- Carries a sliding tool magazine on the outer side of a machine's pedestal. Datum: on the pedestal's side, level with the undersides of the magazine's guide blocks; x outward, y backward.
- Pedestal: its flat side starts at y = 268 mm and runs back. It has M12 threads at y = 328 and 518, 58 and 113 mm below the datum.
- Four guide blocks stand on top, at x = 29 and 91, y = -85 and 130. Each takes four M4 screws on a 26 mm square, from below.
- An air slider needs two M4 screws at x = 50 and 80, y = 22.
- The magazine weighs up to 40 kg. Parked, its middle is at x = 175, y = 0; it slides 220 mm inward.
- A 6 mm cable hangs from it, and comes in to x = 115, y = 75.
- 30 a year, in wood dust.

The magazine needs a level seat and an upright face at right angles, in front of where the pedestal begins. A steel angle gives both faces without a weld. Its legs are 150 and 120 mm, 10 mm thick; that is no stock size, so one leg of a 150 x 150 x 10 angle is cut down. It is sawn to 675 mm, from y = -115 to 560, and drilled in a jig. A rolled angle has a root of 16 mm radius in its inner corner. The heads of the four M4 screws at x = 16 would sit on its slope, about 7 mm too low. So the root is milled away under them: flush with the level leg's underside, to 1.5 mm from the upright leg, over y = -108 to -62 and 107 to 153. That leaves 1 mm beside the heads. It takes a 20 mm end mill with 140 mm of reach, to pass the upright leg.

The 150 mm leg stands upright against the pedestal. It takes both rows of M12 screws and the bending: 400 x 328 = 131,000 N mm at the first screws, over 37,500 mm³, is 3.5 MPa. Twist is the weak side of an open section. The parked magazine turns the bracket by about 3 mrad, so the tool pick-up should be set with the magazine slid in.

The level leg is 120 mm wide, to carry the outer blocks. Its free edge would then meet the cable at x = 115, so a notch 40 mm wide and 25 mm deep lets the cable in.

The model, in FreeCAD:

```python
"""Magazine bracket. An angle, from its heel, which lies at the brief's datum. Here x runs toward the pedestal, so the brief's x is negative."""

import math

import FreeCAD as App
import Part
from FreeCAD import Vector


def both(half, about=0):
    return about - half, about + half


def grid(us, vs):
    return [(u, v) for u in us for v in vs]


CLEAR = {3: 3.4, 4: 4.5, 5: 5.5, 6: 6.6, 8: 9, 10: 11, 12: 13.5, 16: 17.5, 20: 22, 24: 26}
BED_Z = 75
OUTRIGGER = 250
GUIDES = {
    45: dict(w=45, h=38, pitch=105, m=12, sink=17, block=(120, 140, 60), holes=(100, 80), thread=18, cartridge=18),
    35: dict(w=34, h=29, pitch=80, m=8, sink=12, block=(70, 112, 55), holes=(50, 50), thread=12, cartridge=16),
    15: dict(w=15, h=15, pitch=120, m=4, sink=4.5, block=(34, 60, 28), holes=(26, 26), thread=5, cartridge=0),
}
COLUMN_X = 1020
COLUMN_Y = 3700
COLUMN_W = 410
PEDESTAL = 440
PEDESTAL_Y = COLUMN_Y + PEDESTAL / 2
COLUMN_SEAT, COLUMN_BASE = (480, 620, 30), (480, 620, 35)
SEAT_Z = BED_Z + OUTRIGGER
PEDESTAL_Z = SEAT_Z + COLUMN_SEAT[2] + COLUMN_BASE[2]
SIDE_MOUNTS = grid((-160, 30), (865, 920))  # on the pedestal's outer plate
MAGAZINE_AT = (-1400, 3432, 1396)
CARRIAGE_INLET = (-160, 75)
MAGAZINE_RAIL_YS, MAGAZINE_BLOCK_XS = (-85, 130), (84, 146)
PUSHER_Y = 22
PUSHER_X = 110
SLIDER_HOLES = both(15)
ANGLE, ANGLE_YS = (120, 150, 10), (-115, 560)
ANGLE_NOTCH = (25, 40, 10)  # depth, width, corners: the magazine's cable runs into it as the magazine slides in
ROOT, ROOT_POCKET = 16, (46, 10, 1.5)  # the rolled root's radius; length and corners of the pockets in it, and their distance from the upright leg
ANGLE_AT = (-COLUMN_X - COLUMN_W / 2 - MAGAZINE_AT[0], 0, -GUIDES[15]["block"][2])


def around(centres, pattern):
    return [(u + a, v + b) for u, v in centres for a, b in pattern]


def oblong(xs, ys, zs, radius):
    """A block with its upright edges rounded."""
    block = Part.makeBox(xs[1] - xs[0], ys[1] - ys[0], zs[1] - zs[0], Vector(xs[0], ys[0], zs[0]))
    upright = [e for e in block.Edges if e.BoundBox.ZLength > (zs[1] - zs[0]) / 2]
    return block.makeFillet(radius, upright)


def block_holes(size):
    return grid(*(both(v / 2) for v in GUIDES[size]["holes"]))


def magazine_block_holes():
    return around(grid(MAGAZINE_BLOCK_XS, MAGAZINE_RAIL_YS), block_holes(15))


def angle_bolts():
    return around([(PEDESTAL_Y - MAGAZINE_AT[1], PEDESTAL_Z - MAGAZINE_AT[2] - ANGLE_AT[2])], SIDE_MOUNTS)


def angle_notch():
    depth, width, radius = ANGLE_NOTCH
    return oblong(both(depth, -ANGLE[0]), both(width / 2, CARRIAGE_INLET[1]), (-ANGLE[2], 0), radius)


def root_pockets():
    """Milled from below, for the heads of the screws next to the upright leg."""
    length, radius, gap = ROOT_POCKET
    near = -ANGLE[2] - gap
    zs = (-ANGLE[2] - ROOT, -ANGLE[2])
    return [oblong((near - ROOT - radius, near), both(length / 2, y), zs, radius) for y in MAGAZINE_RAIL_YS]


w, h, t = ANGLE
slider = grid([PUSHER_X + x for x in SLIDER_HOLES], (PUSHER_Y,))

# The angle's section, with the rolled root as an arc
y0, y1 = ANGLE_YS
root = -t - ROOT
corners = [(root, -t), (-w, -t), (-w, 0), (0, 0), (0, -h), (-t, -h), (-t, root)]
points = [Vector(x, y0, z) for x, z in corners]
middle = root + ROOT * math.sqrt(0.5)
arc = Part.Arc(points[-1], Vector(middle, y0, middle), points[0]).toShape()
section = Part.Face(Part.Wire(Part.makePolygon(points).Edges + [arc]))
piece = section.extrude(Vector(0, y1 - y0, 0))

piece = piece.cut(root_pockets()).removeSplitter()
piece = piece.cut(angle_notch())

holes = [
    Part.makeCylinder(CLEAR[4] / 2, t, Vector(x, y, -t))
    for x, y in around([(-ANGLE_AT[0], 0)], magazine_block_holes() + slider)
]
holes += [
    Part.makeCylinder(CLEAR[12] / 2, t, Vector(-t, y, z), Vector(1, 0, 0))
    for y, z in angle_bolts()
]
piece = piece.cut(holes)

result = piece.removeSplitter()
Part.show(result)
```
